Across the top rear of a carrier robot, this beam carries the lid's two friction hinges (1.5 N m each, lid 1.1 kg) and backs the plastic rear panel where users strike the emergency stop button. Taking x from the centreline and z from the hinge axis, its back lies on two frame flanges with screw holes for M4 at x = ±188.5, z = -16 and -31, and the hinge leaves take M5 screws in its front at x = ±145 and ±175, z = -15, reaching 6 mm in. The button is centred at x = 0, z = -84, with a 29 mm nut and a contact block 30 wide and 38 high passing through the beam's plane; the panel's inner face is 2 mm behind the beam, its ledge 0.5 mm above the hinge axis needs a foam seal below it, the side frames stand at x = ±199.5, and 300 beams are made a year.

This is a flat plate, lasered from 5 mm 5052 and then drilled and tapped in a jig. At 5 mm it holds the M5 hinge screws over one diameter of thread, so no nuts are needed behind it, where the rear panel leaves only 2 mm.

The beam is 393 mm long, 3 mm short of each side frame, and 30.5 mm high, which takes in both rows of M4 threads. Its top edge lies 7.5 mm below the hinge axis and leaves 8 mm for the foam seal under the ledge.

In the middle a tongue 60 mm wide runs down round the stop button. Its 34 × 44 mm window clears the contact block by 2 mm at the sides and 3 mm above and below. When someone strikes the button, the panel bends 2 mm and then rests on the tongue. The tongue widens into the beam over a sloping shoulder.

CAD program (FreeCAD, mm):

```python
"""Hinge beam. Its back lies on y = 0, its front toward -y; z runs up from the floor, with the hinge axis at HINGE_Z = 629."""

import math
import FreeCAD as App
import Part
from FreeCAD import Vector

HALF_W = 208  # to the outer face of a side panel
TOP = 646
SIDE_T = 4
SIDE_IN = HALF_W - SIDE_T
LID_T = 2.5
RAIL_T = 8
HINGES_X = (160, -160)
HINGE_K = 13
HINGE_PITCH = 30
HINGE_Z = TOP - LID_T - RAIL_T - HINGE_K / 2
SHEET_T = 2
STUD_BASE = 2.5
FRAME_OUT = SIDE_IN - STUD_BASE
FRAME_IN = FRAME_OUT - SHEET_T
RIVET_IN = 13
PANEL_X = FRAME_OUT - RIVET_IN
BEAM_SCREWS_Z = (598, 613)
CROSS_T, CROSS_LOW, CROSS_TOP, CROSS_TONGUE = 5, 591, HINGE_Z - 7.5, 30  # hinge beam; its tongue backs the rear panel round the stop button
STOP_AT = (0, 545)
SIDES = (1, -1)  # left, right


def outline(*corners):
    """A closed outline on y = 0. Each corner is x, z and its rounding radius."""
    points, runs = [Vector(x, 0, z) for x, z, _ in corners], []
    for k, (corner, p) in enumerate(zip(corners, points)):
        radius = corner[2]
        a = (points[k - 1] - p).normalize()
        b = (points[(k + 1) % len(points)] - p).normalize()
        half = a.getAngle(b) / 2
        cut = radius / math.tan(half)
        crown = p + (a + b).normalize() * (radius / math.sin(half) - radius)
        runs.append((p + a * cut, crown, p + b * cut))
    edges = []
    for (start, crown, end), following in zip(runs, runs[1:] + runs[:1]):
        edges.append(Part.Arc(start, crown, end).toShape())
        edges.append(Part.LineSegment(end, following[0]).toShape())
    return Part.Face(Part.Wire(edges))


def hole(radius, x, z):
    return Part.makeCylinder(radius, CROSS_T, Vector(x, 0, z), Vector(0, -1, 0))


HINGE_SCREWS_X = [x + k * HINGE_PITCH / 2 for x in HINGES_X for k in (-1, 1)]

end, button = FRAME_IN - 3, STOP_AT[1]
half_beam = [(end, CROSS_TOP, 2), (end, CROSS_LOW, 2), (100, CROSS_LOW, 20), (CROSS_TONGUE, CROSS_LOW - 35, 10), (CROSS_TONGUE, button - 30, 12)]
beam = outline(*half_beam, *[(-x, z, r) for x, z, r in reversed(half_beam)]).extrude(Vector(0, -CROSS_T, 0))

window = outline(*[(STOP_AT[0] + x, button + z, 3) for x, z in ((17, 22), (17, -22), (-17, -22), (-17, 22))])
cuts = [window.extrude(Vector(0, -CROSS_T, 0))]
cuts += [hole(2.5, x, HINGE_Z - HINGE_PITCH / 2) for x in HINGE_SCREWS_X]  # M5
cuts += [hole(2, s * PANEL_X, z) for s in SIDES for z in BEAM_SCREWS_Z]  # M4

result = beam.cut(cuts)
Part.show(result)
```
